The far bearing of a ball screw has to slide lengthwise, because the aluminium frame outgrows the steel screw by almost 0.5 mm between 20 and 180 °C. This part carries it in the end plate, dry and in vacuum.

- Measure from the plate's inner face outward. The plate is aluminium, 10 thick, and may be bored and recessed to suit; four M3 on a 32 circle hold the part.
- Bearing: 19 outside, 6 wide, from 2.5 to 8.5 when cold. Heat moves it toward the inner face.
- A rubber buffer, 32 across, sits on the inner face. Its bead snaps behind a lip 17.4 inside and 0.8 thick, and ends at 1.8.
- A runaway carriage presses the buffer with about 7 kN.
- Nothing may stand out past the plate's outer face.
- 200 a year.

Bored straight into aluminium, the seat would open by 19 x 13 x 10⁻⁶ x 160 = 0.04 mm in the heat, and the ring would slide on a soft wall. A sleeve of 303 stainless about halves that growth and gives a harder track. It is turned, with spigot and bearing bore in one chucking so that they run true.

The bore is 19.03, enough for the ring to slide. From the buffer's bead at 1.8 to the bearing at 2.5 there is 0.7 mm of travel, more than heat asks.

A flange, 40 across and 3.5 thick, lies in a recess of the plate. A hit on the buffer presses it against metal: 7 kN on the ring between 40 and 24 mm, less the screw holes, is about 9 MPa, and the screws bear none of it. They are countersunk, since the buffer partly covers them. The sleeve ends flush with the plate.

The part in build123d (millimetres):

```python
"""Floating housing. A steel seat in which the far bearing slides as screw and base grow apart."""

from math import cos, radians, sin
from build123d import *

BREAK = 0.3  # chamfer on small and turned pieces
FIT = 0.04  # a spigot is so much under its bore
FLOATS = 0.03
CLEAR = {2.5: 2.9, 3: 3.4, 4: 4.5, 5: 5.5}  # ISO 273 medium
SUNK_D = 6.72
PLATE_T = 10
DISC_D, DISC_T, DISC_PCD = 40, 3.5, 32  # flange of the floating housing
SLEEVE_D = 23
CATCH_D = 17.4
CATCH_T = 0.8
FLOATING = (6, 10.2, 15, 19, 6)  # 626
DOWN = (Align.CENTER, Align.CENTER, Align.MAX)
UNDER = Plane((0, 0, 0), (1, 0, 0), (0, 0, -1))  # the face at z = 0, seen from below


def square_on_circle(pcd, start=45):
    """Four points on a pitch circle."""
    return [(pcd / 2 * cos(radians(start + 90 * i)), pcd / 2 * sin(radians(start + 90 * i))) for i in range(4)]


def outline(corners):
    """A sketch through corners (x, y) or (x, y, radius)."""
    with BuildSketch() as sketch:
        with BuildLine():
            Polyline([corner[:2] for corner in corners], close=True)
        make_face()
        for x, y, radius in (corner for corner in corners if len(corner) == 3):
            fillet(sketch.vertices().sort_by_distance((x, y, 0))[0], radius)
    return sketch.sketch


def holes(plane, points, d, depth):
    """Holes from a face into the piece."""
    with Locations(plane), Locations(*points):
        Cylinder(d / 2, depth, align=DOWN, mode=Mode.SUBTRACT)


def countersinks(plane, points, d):
    """90 degree countersinks of that diameter."""
    with Locations(plane), Locations(*points):
        Cone(0, d / 2, d / 2, align=DOWN, mode=Mode.SUBTRACT)


def turned(profile, mode=Mode.ADD):
    """A body of revolution about z, from points (diameter, z)."""
    revolve(Plane.XZ * outline([(d / 2, z) for d, z in profile]), Axis.Z, mode=mode)


DISC_SCREWS = square_on_circle(DISC_PCD, 0)
HOUSING = [(DISC_D - 2 * BREAK, 0), (DISC_D, BREAK), (DISC_D, DISC_T), (SLEEVE_D - FIT, DISC_T), (SLEEVE_D - FIT, PLATE_T - BREAK), (SLEEVE_D - FIT - 2 * BREAK, PLATE_T)]


def catch_bore(end):
    """The bore, from the sleeve's outer end to the lip that holds the buffer."""
    bore = FLOATING[3] + FLOATS
    return [(bore + 2 * BREAK, end), (bore, end - BREAK), (bore, CATCH_T), (CATCH_D, CATCH_T)]


def catch_ring(profile):
    with BuildPart() as blank:
        turned([*profile, *catch_bore(profile[-1][1]), (CATCH_D, BREAK), (CATCH_D + 2 * BREAK, 0)])
    return blank.part


with BuildPart() as housing:
    add(catch_ring(HOUSING))
    holes(UNDER, DISC_SCREWS, CLEAR[3], DISC_T)
    countersinks(UNDER, DISC_SCREWS, SUNK_D)

result = housing.part
```
